A belt's return wheel needs a fixed axle which can also be drawn back to tension the belt. The wheel brings two ball bearings of 8 mm bore, their middles 6.5 mm either side of the centre, and up to 560 N of belt pull.

The axle lies in slots in a fork's two cheeks. The slots are 8.1 mm wide; the cheeks begin 11.6 mm from the centre, and one of them ends at 17 mm, flat against a plate. Nothing may stand out there.

Two M3 screws come through the fork's end, square to the axle and 14.25 mm either side of its centre, and do the pulling. The bearings' inner rings have to slide on at assembly, without a press.

It works indoors and is adjusted perhaps once a year. Two drives use it: 200 pieces yearly.

If the axle has threads of its own for the two tensioning screws, no separate slider is needed. Each end gets an M3 cross hole, 14.25 mm from the middle, right through for the full 8 mm of thread. A screw then carries half the pull, 280 N.

The diameter is 7.99 mm, so that 8 mm bearings slide on by hand with hardly any play. The length is 33.5 mm: each end stops 16.75 mm from the centre, 0.25 mm short of the plate.

Each bearing loads the axle 7.75 mm inside the screw that holds it: 280 x 7.75 = 2.2 N m, and an 8 mm round sees 43 MPa. C45 takes that easily and gives the small threads more strength than mild steel. The cross holes sit where the bending has run out.

It is turned to length, with 0.4 mm chamfers that lead it through slots and bearings, then drilled and tapped.

The part in build123d (millimetres):

```python
"""Idler axle."""

from build123d import *

X = Vector(1, 0, 0)
CUT = Mode.SUBTRACT
DOWN = (Align.CENTER, Align.CENTER, Align.MAX)
SIDES = (-1, 1)
BELT_W = {"X": 16, "Y": 25, "Z": 16}
PULLEY_FACE, IDLER_W, FORK_GAP, AXLE_L, CLAMP_W, CLAMP_ROWS = [{a: w + more for a, w in BELT_W.items()} for more in (2, 4, 7.2, 17.5, 12, 6)]
PULLEY_END, FORK_FACE, TAKE_UP_Z = [{a: w / 2 + more for a, w in BELT_W.items()} for more in (9, 9, 6.25)]  # from the belt's middle
BEARINGS = {6001: (12, 17.1, 28, 8), 6801: (12, 14.9, 21, 5), 608: (8, 12.5, 22, 7)}  # bore, inner ring, outside, width
IDLER_BEARING = {"X": 608, "Y": 6001, "Z": 608}
AXLE_D = {a: BEARINGS[size][0] for a, size in IDLER_BEARING.items()}


def spots(way, level, points):
    """Places on the plane at that level, square to the way that the screws go; the points give the other two coordinates."""
    axis = [abs(v) for v in way].index(1)
    return [Location(Plane((*p[:axis], level, *p[axis:]), z_dir=-way)) for p in points]


TAKE_UP_POINTS = {a: [(0, s * TAKE_UP_Z[a]) for s in SIDES] for a in "XYZ"}


def outline(*corners):
    """A polygon; a third number rounds that corner."""
    with BuildSketch(mode=Mode.PRIVATE) as sketch:
        Polygon(*[c[:2] for c in corners], align=None)
        for c in corners:
            if len(c) == 3:
                fillet(sketch.vertices().sort_by_distance((*c[:2], 0))[0], c[2])
    return sketch.sketch


def turned(*profile, mode=Mode.ADD):
    """Revolves corners (diameter, z) about z."""
    revolve(Plane.XZ * outline(*[(d / 2, *rest) for d, *rest in profile]), Axis.Z, mode=mode)


def holes(places, d, depth):
    with Locations(places):
        Cylinder(d / 2, depth, align=DOWN, mode=CUT)


a = "X"

d, length, c = AXLE_D[a] - 0.01, AXLE_L[a], 0.4
with BuildPart() as axle:
    turned((0, -length / 2), (d - 2 * c, -length / 2), (d, c - length / 2), (d, length / 2 - c), (d - 2 * c, length / 2), (0, length / 2))
    holes(spots(-X, d / 2, TAKE_UP_POINTS[a]), 3, d)

result = axle.part
```
